A 100 kg gearmotor that drives the carriage of a gantry robot hangs on the side of a hollow beam with an 8 mm wall. It has two upright feet, each 170 mm high, 35 mm wide and 22 mm thick, with 13.5 mm holes 60 mm above and below the shaft's height. Design the seat between one foot and the beam; the foot's face lies 15 mm off the beam. Both seats must end in one plane, true to the shaft's other bearing, although the beam is a weldment. Together they resist a tipping moment of 1.4 kN m. With two on each robot, the shop makes 24 a year.

The beam's 8 mm wall is too thin for an M12 thread and not flat after welding, so the seat has to supply both thread and plane. It is a piece of flat steel, 40 x 20 mm, sawn to 170 mm and welded on. Its face is milled afterwards to 15 mm off the beam, together with the other bearing's seat, so the beam's distortion drops out.

Two M12 threads lie 120 mm apart, matching the foot. An M12 x 35 screw passes the 22 mm foot and still has 13 mm of thread, a little over its own diameter. Half of 1.4 kN m over 120 mm pulls a screw with about 6 kN, which is light for M12.

The width of 40 mm carries the whole 35 mm foot, with 2.5 mm spare on each side. S355 gives strong threads and welds well.

CAD program (build123d, mm):

```python
"""Travel gearbox pad as milled, drawn lying down: x runs upward from the shaft's height, z outward from the beam's face."""

from build123d import *

TRAVEL_PAD = (170, 40, 15)
TRAVEL_FOOT_Z = 60
UP, DOWN, RIGHT, LEFT, BACK, FRONT = (Vector(v) for v in ((0, 0, 1), (0, 0, -1), (1, 0, 0), (-1, 0, 0), (0, 1, 0), (0, -1, 0)))
BOTH = (-1, 1)
outline = TRAVEL_PAD[:2]
t = TRAVEL_PAD[2]
holes = [(12, [(s * TRAVEL_FOOT_Z, 0) for s in BOTH])]
corner = 0

with BuildPart() as flat:
    with BuildSketch() as shape:
        Rectangle(*outline) if isinstance(outline, tuple) else Polygon(*outline, align=None)
        if corner:
            fillet(shape.vertices(), corner)
        for d, places in holes:
            with Locations(*places):
                Circle(d / 2, mode=Mode.SUBTRACT)
    extrude(amount=t, dir=UP)

result = flat.part
```
